- Body of a robot's wheel module. It ties wheel, bearing plates and gearmotor to the frame, and shields the wheel toward the robot's end. The same part has to suit left and right corners.
- Datum: wheel axle at mid-wheel; x toward the robot's end, y up, z along the axle.
- Wheel: Ø90 × 48.
- Gearmotor: Ø38, parallel to the axle at (26.1, 71.8). To tension the belt it slides 1 mm either way, toward the axle or away from it.
- Frame face: x = -40; M6 at y 62 and 98, z ±13; Ø6 dowels at the same heights, z 0.
- Deck underside: y = 110.
- Bearing plates, 5 thick, lie on z = ±26: M5 at (-28, 52) and (-28, 90), M4 at (3, 54), Ø6 dowels at (-28, 71) and (35, 44).
- Motor plate, on either side: M5 at (-8, 70) and (-8, 101).
- Load: 554 N upward at the axle.
- 400 a year.

Bearing plates, motor and frame all take their position from this part, so its faces and dowel holes are machined from one block of 6061-T6.

Seen along the axle, the shape is what the wheel and motor leave. An arch of 48 mm radius clears the wheel by 3 mm, and a 20 mm cradle clears the motor by 1 mm. Between them 8.4 mm of metal remain at the thinnest point. But the motor's slide toward the axle uses up the whole 1 mm and leaves nothing for tolerances, so the cradle's radius must grow to 20.5 mm: that leaves 0.5 mm at the end of the slide, and 7.9 mm of metal. The top reaches the deck's underside.

The block is 52 mm thick, so the plates sit on its flanks. Only the apron in front is 62 mm wide, and it covers the plates' front edges. In front of the plates it is 4 mm thick.

Every threaded hole in the flanks is repeated on the other side, so the motor plate can go on either one. The M5 threads are 12 mm deep and the M6 threads 13 mm, two diameters or more in aluminium. The dowel holes for the bearing plates go straight through, which keeps both plates in line.

The model, in FreeCAD:

```python
"""Housing."""

import math
import FreeCAD as App
import Part
from FreeCAD import Vector

LENGTH = 640
HEIGHT = 158
DECK_T = 3.04
UNDER = HEIGHT - DECK_T
BEAM_H = 76
FLOOR = UNDER - BEAM_H
CROSS_Y = 194
CROSS_W = 40
FRAME_END = CROSS_Y + CROSS_W
WHEEL_R = 45
WHEELBASE = 548
DOWEL_PLAY = 0.03
CHEEK_IN = 26
CHEEK_T = 5
CHEEK_OUT = CHEEK_IN + CHEEK_T
BACK = FRAME_END - WHEELBASE / 2
FRONT = (LENGTH - WHEELBASE) / 2
APRON_T, APRON_BOTTOM, APRON_TOP = 4, 24, 56
ARCH_R, CRADLE_R = WHEEL_R + 3, 20
POSTS, CHEEK_SCREW = [(-28, 52), (-28, 90)], (3, 54)
CHEEK_DOWELS = [(-28, 71), (35, 44)]
CHEEK_DOWEL_D = 6
PLATE_SCREWS = [(-8, 70), (-8, 101)]
MODULE_SCREW_APART, MODULE_SCREW_Z = 26, (107, 143)
MODULE_DOWEL_D = 6
MODULE_DOWEL_DEPTH = 10
DOWEL_LEAD = 0.4
BELT_CENTRES, BELT_LEAN = 76.44, 20
MOTOR = (BELT_CENTRES * math.sin(math.radians(BELT_LEAN)), BELT_CENTRES * math.cos(math.radians(BELT_LEAN)))
PITCH = {3: 0.5, 4: 0.7, 5: 0.8, 6: 1}
SIDES = (1, -1)


def polar(r, angle):
    return r * math.cos(math.radians(angle)), r * math.sin(math.radians(angle))


def tangent(point, centre, r, side):
    """Where a line from the point touches the circle."""
    dx, dy = point[0] - centre[0], point[1] - centre[1]
    x, y = polar(r, math.degrees(math.atan2(dy, dx) + side * math.acos(r / math.hypot(dx, dy))))
    return centre[0] + x, centre[1] + y


def hole(at, into, d, depth):
    return Part.makeCylinder(d / 2, depth, at, into)


def countersink(at, into, d):
    return Part.makeCone(d / 2, 0, d / 2, at, into)


def tapped_hole(at, into, size, depth):
    """Blind: drilled three pitches deeper than its thread."""
    return [hole(at, into, size, depth),
            hole(at, into, size - PITCH[size], depth + 3 * PITCH[size])]


def dowel_hole(at, into, d, depth, further=0.5):
    """Blind: reamed as deep as the dowel sits, and drilled a little further."""
    return [hole(at, into, d + DOWEL_PLAY, depth),
            hole(at, into, d - 0.2, depth + further),
            countersink(at, into, d + 2 * DOWEL_LEAD)]


MODULE_SCREWS = [(s * MODULE_SCREW_APART / 2, z) for s in SIDES for z in MODULE_SCREW_Z]
HOUSING_THREAD = {"post": 12, "screw": 10, "bolt": 13}  # depths


def housing_blank():
    foot, top, throat = FLOOR - WHEEL_R, UNDER - WHEEL_R, tangent((0, UNDER - WHEEL_R), MOTOR, CRADLE_R, 1)

    def point(x, y):
        return Vector(x, y, -CHEEK_OUT)

    def line(a, b):
        return Part.LineSegment(a, b).toShape()

    arch_back = point(-math.sqrt(ARCH_R**2 - foot**2), foot)
    arch_front = point(math.sqrt(ARCH_R**2 - APRON_BOTTOM**2), APRON_BOTTOM)
    cradle_front = point(MOTOR[0] + math.sqrt(CRADLE_R**2 - (MOTOR[1] - APRON_TOP)**2), APRON_TOP)
    cradle_back = point(*throat)
    outline = Part.Wire([
        line(point(BACK, foot), arch_back),
        Part.Arc(arch_back, point(0, ARCH_R), arch_front).toShape(),
        line(arch_front, point(FRONT, APRON_BOTTOM)),
        line(point(FRONT, APRON_BOTTOM), point(FRONT, APRON_TOP)),
        line(point(FRONT, APRON_TOP), cradle_front),
        Part.Arc(cradle_front, point(MOTOR[0], MOTOR[1] - CRADLE_R), cradle_back).toShape(),
        line(cradle_back, point(0, top)),
        line(point(0, top), point(BACK, top)),
        line(point(BACK, top), point(BACK, foot)),
    ])
    blank = Part.Face(outline).extrude(Vector(0, 0, 2 * CHEEK_OUT))
    corners = [e for e in blank.Edges
               if abs(e.CenterOfMass.z) < 0.1
               and (e.CenterOfMass.x > FRONT - 0.1 or e.CenterOfMass.y > top - 0.1)]
    return blank.makeFillet(1, corners)


housing = housing_blank()
for z in (CHEEK_IN, -CHEEK_OUT):
    # the bearing plates lie behind the apron
    housing = housing.cut(Part.makeBox(2 * FRONT, HEIGHT, CHEEK_T, Vector(-FRONT - APRON_T, 0, z)))

holes = []
for s in SIDES:
    into = Vector(0, 0, -s)
    for x, y in POSTS + PLATE_SCREWS:
        holes += tapped_hole(Vector(x, y, s * CHEEK_IN), into, 5, HOUSING_THREAD["post"])
    holes += tapped_hole(Vector(*CHEEK_SCREW, s * CHEEK_IN), into, 4, HOUSING_THREAD["screw"])
for x, y in CHEEK_DOWELS:
    holes.append(hole(Vector(x, y, CHEEK_IN), Vector(0, 0, -1), CHEEK_DOWEL_D + DOWEL_PLAY, 2 * CHEEK_IN))
for z in MODULE_SCREW_Z:
    holes += dowel_hole(Vector(BACK, z - WHEEL_R, 0), Vector(1, 0, 0), MODULE_DOWEL_D, MODULE_DOWEL_DEPTH, 1)
for x, z in MODULE_SCREWS:
    holes += tapped_hole(Vector(BACK, z - WHEEL_R, x), Vector(1, 0, 0), 6, HOUSING_THREAD["bolt"])
for tool in holes:
    housing = housing.cut(tool)

result = housing.removeSplitter()
Part.show(result)
```
